A floor pedestal is levelled by a nut on an M16 rod. The rod slides up and down in the top of a tube, and this part guides it there and gives the nut its seat.

- The tube is 25 mm outside with a 1.5 mm wall, and its weld seam stands up a little inside. It can be cut to any length.
- The part is welded to the tube's top; no spatter or bead may reach the nut's seat.
- The nut is 24 mm across flats and is turned on the seat by hand spanner under the floor's weight.
- The seat takes 8,000 N.
- The rod must not lean by more than about 1° before the floor's beams steady it.

We need 800,000 a year.

I make one capped sleeve rather than a swaged tube end, so the tube stays plain stock. The cap is 25 mm across, flush with the tube, and 5 mm high. The weld runs round its lower edge, well below the seat. A 1 mm chamfer leaves the seat 23 mm across: 8,000 N over 204 mm2 is 39 MPa.

The sleeve below is 21.2 mm in diameter, 0.8 mm under the tube's bore, so that it passes the seam. The bore of 16.4 mm gives the rod 0.4 mm of play. Over the full 22 mm length that allows a lean of about 1°.

At this volume the part is cold headed from C10C and its bore pierced. It has no undercut, only a step and two chamfers, so it leaves the dies straight.

The part in CadQuery (millimetres):

```python
"""Rod guide. z = 0 is the top of the cap, on which the adjusting nut bears."""

import cadquery as cq

TUBE_D, TUBE_WALL = 25, 1.5
GUIDE_BORE, GUIDE_L = 16.4, 22
GUIDE_D = TUBE_D - 2 * TUBE_WALL - 0.8  # passes the seam inside the tube
GUIDE_CAP_H, GUIDE_CHAMFER = 5, 1  # keeps the weld bead off the nut's seat

cap = cq.Workplane("XY").circle(TUBE_D / 2).extrude(-GUIDE_CAP_H)
guide = (
    cq.Workplane("XY")
    .circle(GUIDE_D / 2)
    .extrude(-GUIDE_L)
    .union(cap)
    .faces("<Z or >Z")
    .edges()
    .chamfer(GUIDE_CHAMFER)
    .faces(">Z")
    .workplane(origin=(0, 0, 0))
    .hole(GUIDE_BORE)
)

result = guide
```
